A truck's drive wheel is steered by a toothed ring that sits round its slewing bearing and turns with it by up to 95° each way. The torque is 510 Nm rated and 1020 Nm at peak. Heights count from the ring's seat, a flat steel lid 15 mm thick that reaches out to a radius of 142 mm and can be tapped. The bearing is 240 mm across. The motor's pinion has 17 teeth of module 3, 20° pressure angle, on a centre distance of 175.5 mm, and its teeth stand from 2 to 26 mm high. A fixed plate hangs 33 mm above the seat. The teeth run open, in grease, in warehouse dust. Yearly need: 100.

With module 3 and 175.5 mm between centres, the pair has 2 x 175.5 / 3 = 117 teeth, so the ring gets 100 and the ratio is 5.9.

At peak the teeth push with 1020 / 0.15 = 6.8 kN. The ring is 22 mm wide and meets the pinion over 20 mm, which gives about 6800 / (20 x 3 x 0.45) = 250 MPa at the tooth's root. 42CrMo4, quenched and tempered to 38 HRC, bears that and resists wear in open grease. It is turned, hobbed and blackened. The teeth are 0.24 mm thin for backlash.

The 240.1 mm bore centres the ring on the bearing. Six 9 mm holes at a radius of 132 mm take M8 screws into the lid. Their friction holds 6 x 25 kN x 0.12 x 0.132 m = 2.4 kNm. Ring and screw heads together are 30 mm high, 3 mm under the fixed plate.

CAD program (CadQuery, mm):

```python
"""Ring gear. Z = 0 is the middle of its width, 11 mm above its seat."""

from math import acos, cos, pi, radians, sin, tan
import cadquery as cq

STEER_M = 3
RING_Z = 100
BACKLASH = 0.24
RING_H = 22
RING_BORE = 240.1


def gear(module, teeth, wide):
    """Involute teeth of 20 degrees about the middle plane, where one tooth lies on +X."""
    r = module * teeth / 2
    pressure = radians(20)
    base, root, tip = r * cos(pressure), r - 1.25 * module, r + module

    def half(radius):
        slope = acos(base / radius)
        return (pi / teeth - BACKLASH / r) / 2 + tan(pressure) - pressure - tan(slope) + slope

    def at(radius, angle):
        return radius * cos(angle), radius * sin(angle)

    radii = [root + (tip - root) * (k / 5) ** 1.5 for k in range(6)]
    outline = cq.Workplane("XY", origin=(0, 0, -wide / 2))
    for k in range(teeth):
        turn = 2 * pi * k / teeth
        rising = [at(q, turn - half(q)) for q in radii]
        falling = [at(q, turn + half(q)) for q in reversed(radii)]
        outline = outline.moveTo(*rising[0]) if k == 0 else outline.lineTo(*rising[0])
        outline = (
            outline.spline(rising[1:], includeCurrent=True)
            .lineTo(*falling[0])
            .spline(falling[1:], includeCurrent=True)
        )
    return outline.close().extrude(wide)


result = (
    gear(STEER_M, RING_Z, RING_H)
    # bore, chamfered at both ends
    .faces(">Z").workplane(origin=(0, 0, 0))
    .hole(RING_BORE)
    .edges("%CIRCLE").chamfer(0.5)
    # ring screws
    .faces(">Z").workplane(origin=(0, 0, 0))
    .polarArray(132, 0, 360, 6)
    .hole(9)
)
```
